Lower half of the nose housing. Datum: middle of the frame's front beam, x forward, z up, in mm.

The beam is 30 wide and 60 high. The upper cover meets the tub at z = 0, along (106, ±160), (200, ±118), (248, ±70). Behind x = 60 the front arms' leads come in from the sides above z = −25.

It carries:
- a forward stereo camera: 16 mm lenses at y = ±35, z = 0; ears at x = 232, y = ±52, with their undersides at z = −12
- a downward one at x = 176, with the same spacing and the undersides of its ears at z = −104
- work lights on M12 studs at (70, ±84)
- a camera bracket under the floor, held at (48, −32) and (122, −32)
- antennas, 60 tall, upright at (112, ±100)

Leads leave downward at (78, 14), (112, 40) and (112, −60). The cover's grilles let in some rain, which must run out. Electronics inside call for flame-retardant material. 20,000 a year.

The antennas need most of the depth. The floor lies at z = −114, so their tops end 27 mm under the side openings for the arms' leads. Those openings are cut in the rear of both side walls down to z = −25.

It is an injection-moulded tray in flame-retardant PC-ABS with 2 mm walls. The sides lean in about 2° for the mould, and then slope more steeply to the floor.

Two deep wells at y = ±38 reach up to the beam's underside, so 4.2 mm tapping screws hold the tub directly to the frame. Two more at (216, ±72) lead 2.9 mm screws to the cover. Bosses carry both stereo cameras, and half-round notches in the front edge leave 17 mm for the forward lenses.

The floor has holes for lights, bracket and leads, the last with grommets. Two slots of 24 × 3 mm drain it.

The part in FreeCAD (millimetres):

```python
"""Nose tub."""

import math
import FreeCAD as App
import Part
from FreeCAD import Vector

Z = Vector(0, 0, 1)
BOTH = (1, -1)


def tan(degrees):
    return math.tan(math.radians(degrees))


WALL = 2
DRAFT = 1
CLEAR = {3: 3.4, 4: 4.5}
PILOT = {2.9: 2.3}
BOSS_D = 6.5
BEAM_H = 60
SHELL_R, NOSE_SEAM, NOSE_FLOOR = 10, 0, -114
TUB_SCREW_Y = 38
NOSE_SCREWS = [(216, -72), (216, 72)]
NOSE_VENT_AT = (191, 42)
VISION_X, VISION_BASE, DOWN_VISION_X, VISION_SCREW_Y = 232, 70, 176, 52
CAMERA_AT, CAMERA_SCREWS, LIGHT_AT = (112, 0, -139), [(48, -32), (122, -32)], (70, 84)
NOSE_PORTS = {"payload": (78, 14), "camera": (CAMERA_AT[0], 40), "tilt": (CAMERA_AT[0], -60)}
PORT_D = 14


def post(centre, d, start, end, draft=0):
    """A round boss, d across at its start."""
    height = abs(end - start)
    base = Vector(centre[0], centre[1], start)
    way = Vector(0, 0, math.copysign(1, end - start))
    if not draft:
        return Part.makeCylinder(d / 2, height, base, way)
    return Part.makeCone(d / 2, d / 2 - height * tan(draft), height, base, way)


def pilot(centre, screw, start, end):
    """A moulded hole for a tapping screw."""
    return post(centre, PILOT[screw], start, end, 0.55)


def trim(solid, point, normal):
    """Takes off all that lies beyond a plane."""
    beyond = Part.makeBox(6000, 6000, 6000, Vector(-3000, -3000, 0))
    place = App.Placement(point, App.Rotation(Z, normal))
    return solid.cut(beyond.transformed(place.toMatrix()))


def faceted(facets, inset):
    """The solid behind all these facets (point, normal) and their twins across y = 0, each moved in by inset."""
    solid = Part.makeBox(2000, 2000, 2000, Vector(-1000, -1000, -1000))
    for (x, y, z), (a, b, c) in facets:
        for side in BOTH if b else (1,):
            normal = Vector(a, b * side, c).normalize()
            solid = trim(solid, Vector(x, y * side, z) - normal * inset, normal)
    return solid.Solids[0]


def walls(plan, rise):
    """Facets that stand on a half outline and step in by rise: (z, inset)."""
    corners = [(plan[0][0], 0)] + plan + [(plan[-1][0], 0)]
    facets = []
    for a, b in zip(corners, corners[1:]):
        out = Vector(a[1] - b[1], b[0] - a[0], 0).normalize()
        for (z0, in0), (z1, in1) in zip(rise, rise[1:]):
            facets.append(((a[0] - out.x * in0, a[1] - out.y * in0, z0), (out.x, out.y, (in1 - in0) / (z1 - z0))))
    return facets


def swollen(solid, r):
    """A faceted solid grown by r, which rounds its edges."""
    return solid.makeOffsetShape(r, 1e-4, inter=True)


def shell_body(inset=0):
    """The tub as one solid, running on past its seam."""
    plan = [(-16, 118), (106, 160), (200, 118), (248, 70)]
    rise = [(-70, 2.4), (NOSE_FLOOR, 20)]
    slopes = [((248, 0, -16), (1, 0, -0.36))]
    facets = walls(plan, [(NOSE_SEAM, 0), *rise])
    del facets[1]  # the tub's rear wall has no chamfer
    facets += [((0, 0, NOSE_FLOOR), (0, 0, -1)), ((0, 0, NOSE_SEAM + 30), (0, 0, 1)), *slopes]
    return swollen(faceted(facets, SHELL_R), SHELL_R - inset)


mid_wall = shell_body(WALL / 2)


def inside(tub, feature):
    """Adds as much of a feature as lies within the shell."""
    return tub.fuse(feature.common(mid_wall)).removeSplitter()


def well(tub, centre, seat, mouth, d, screw):
    """A sunk screw seat that reaches from the shell's skin to the face it is screwed to."""
    up = math.copysign(1, mouth - seat)
    tub = inside(tub, post(centre, d + 2 * WALL, seat, mouth, -DRAFT))
    tub = tub.cut(post(centre, d, seat + up * WALL, mouth + up, -DRAFT))
    return tub.cut(post(centre, CLEAR[screw], seat, seat + up * WALL))


def hollow_shell():
    return trim(shell_body().cut(shell_body(WALL)), Vector(0, 0, NOSE_SEAM), Z)


def tub_notches():
    """Room for the cross beam and for the arms' leads."""
    points = [(-30, -BEAM_H / 2 - 0.5), (16, -BEAM_H / 2 - 0.5), (17, -25), (60, -25), (64, 40), (-30, 40)]
    profile = Part.makePolygon([Vector(x, -200, z) for x, z in points + points[:1]])
    notch = Part.Face(profile).extrude(Vector(0, 400, 0))
    corner = [e for e in notch.Edges if e.CenterOfMass.distanceToPoint(Vector(60, 0, -25)) < 0.01]
    return notch.makeFillet(6, corner)


def drain(x, y, start, end):
    slot = Part.makeBox(24, 3, end - start, Vector(x - 12, y - 1.5, start))
    upright = [e for e in slot.Edges if e.BoundBox.ZLength > (end - start) / 2]
    return slot.makeFillet(1, upright)


tub = hollow_shell()
tub = tub.cut(tub_notches())
floor = (NOSE_FLOOR - 1, NOSE_FLOOR + WALL)
for centre in NOSE_SCREWS:
    tub = well(tub, centre, NOSE_SEAM, NOSE_FLOOR, 9, 3)
for side in BOTH:
    tub = well(tub, (0, TUB_SCREW_Y * side), -BEAM_H / 2, NOSE_FLOOR, 10, 4)
    tub = inside(tub, post((VISION_X, VISION_SCREW_Y * side), 5.6, -12, -70, -0.5))
    tub = tub.cut(pilot((VISION_X, VISION_SCREW_Y * side), 2.9, -12, -20))
    tub = tub.cut(post((DOWN_VISION_X, VISION_BASE / 2 * side), 17, *floor))
    tub = tub.cut(post((LIGHT_AT[0], LIGHT_AT[1] * side), 12.5, *floor))
    tub = tub.cut(drain(NOSE_VENT_AT[0] - 10, 80 * side, *floor))  # drains what the grille lets in
for centre in CAMERA_SCREWS:
    tub = tub.cut(post(centre, CLEAR[3], *floor))
for centre in [(DOWN_VISION_X, VISION_SCREW_Y * side) for side in BOTH]:
    tub = tub.fuse(post(centre, BOSS_D, floor[1], floor[1] + 8, DRAFT)).removeSplitter()
    tub = tub.cut(pilot(centre, 2.9, floor[1] + 8, floor[0]))
for centre in NOSE_PORTS.values():
    tub = tub.cut(post(centre, PORT_D, *floor))
for side in BOTH:
    lens_notch = Part.makeCylinder(17 / 2, 15, Vector(240, VISION_BASE / 2 * side, NOSE_SEAM), Vector(1, 0, 0))
    tub = tub.cut(lens_notch)

result = tub.removeSplitter()
Part.show(result)
```
